Please design the link between a printed prosthetic hand and the wrist unit of the wearer's arm.

The datum is the seat in the hand: the flat end of a printed plastic boss, 30 mm across and 6.5 mm thick, with a 7 mm hole through its middle, which widens at the seat to a round recess 10.3 mm across and 2.3 mm deep. It lies at the bottom of a 40.6 mm round socket. The wrist unit, 34 to 40 mm across, has a female M12 x 1.5 thread for a stud 12 mm long, and tightens against whatever face surrounds that stud. It must not press on the plastic. A control cable with an M4 end runs through the middle of everything.

Worst loads are a steady pull of 110 N along the axis, and 5 N m of bending when a fingertip is knocked sideways. The part must stay centred and must not turn in the hand while it is screwed into the arm. Expect sweat and splashes. Quantity: 30 a year.

A hollow M12 thread that takes 5 N m of bending is a job for metal. At the thread's undercut, 9.8 mm outside and 6.5 mm inside, the section modulus is 74 mm³ and the stress 67 MPa. That is beyond printed plastic but small for 7075-T6 aluminium, which keeps the hand light. Anodising guards it against sweat.

It is turned from bar, with the thread, undercut and bore on the stud's side. The 6.5 mm bore passes the M4 cable end, and its mouths are chamfered.

A flange, 30 mm across and 3 mm thick, covers the boss, so the wrist unit tightens against metal. On the other side a spigot of 10 mm, 2 mm long, centres the part in the boss. Four M3 screws on a 21 mm circle stop it from turning. Their holes are countersunk so that the heads lie flush under the wrist unit. In bending the most loaded screw pulls more than 100 N, so the boss needs metal inserts.

CAD program (CadQuery, mm):

```python
"""Wrist stud. A flange with a spigot for the palm and a hollow threaded stud, along z from the flange's seat. The wrist unit bears on the flange, not on the print."""

import cadquery as cq

LEAD_IN = 0.5
STUD_D = 12
STUD_LENGTH = 12
STUD_BORE = 6.5
STUD_CHAMFER = 1
RELIEF_D = 9.8
RELIEF_WIDTH = 2.3
FLANGE_D, FLANGE_THICK, SPIGOT_D, SPIGOT_LENGTH, EDGE_BREAK = 30, 3, 10, 2, 0.3
FLANGE_PCD = 21
FLANGE_HOLE = 3.2
FLANGE_SINK = 6.72

relief, end = FLANGE_THICK + RELIEF_WIDTH, FLANGE_THICK + STUD_LENGTH
profile = [
    (STUD_BORE / 2 + LEAD_IN, -SPIGOT_LENGTH),
    (SPIGOT_D / 2 - EDGE_BREAK, -SPIGOT_LENGTH),
    (SPIGOT_D / 2, -SPIGOT_LENGTH + EDGE_BREAK),
    (SPIGOT_D / 2, 0),
    (FLANGE_D / 2 - EDGE_BREAK, 0),
    (FLANGE_D / 2, EDGE_BREAK),
    (FLANGE_D / 2, FLANGE_THICK - EDGE_BREAK),
    (FLANGE_D / 2 - EDGE_BREAK, FLANGE_THICK),
    (RELIEF_D / 2, FLANGE_THICK),
    (RELIEF_D / 2, relief),
    (STUD_D / 2, relief),
    (STUD_D / 2, end - STUD_CHAMFER),
    (STUD_D / 2 - STUD_CHAMFER, end),
    (STUD_BORE / 2 + LEAD_IN, end),
    (STUD_BORE / 2, end - LEAD_IN),
    (STUD_BORE / 2, -SPIGOT_LENGTH + LEAD_IN),
]

part = cq.Workplane("XZ").polyline(profile).close().revolve(360, (0, 0, 0), (0, 1, 0))

result = (
    part.copyWorkplane(cq.Workplane("XY", origin=(0, 0, FLANGE_THICK)))
    .polarArray(FLANGE_PCD / 2, 45, 360, 4)
    .cskHole(FLANGE_HOLE, FLANGE_SINK, 90, FLANGE_THICK)
)
```
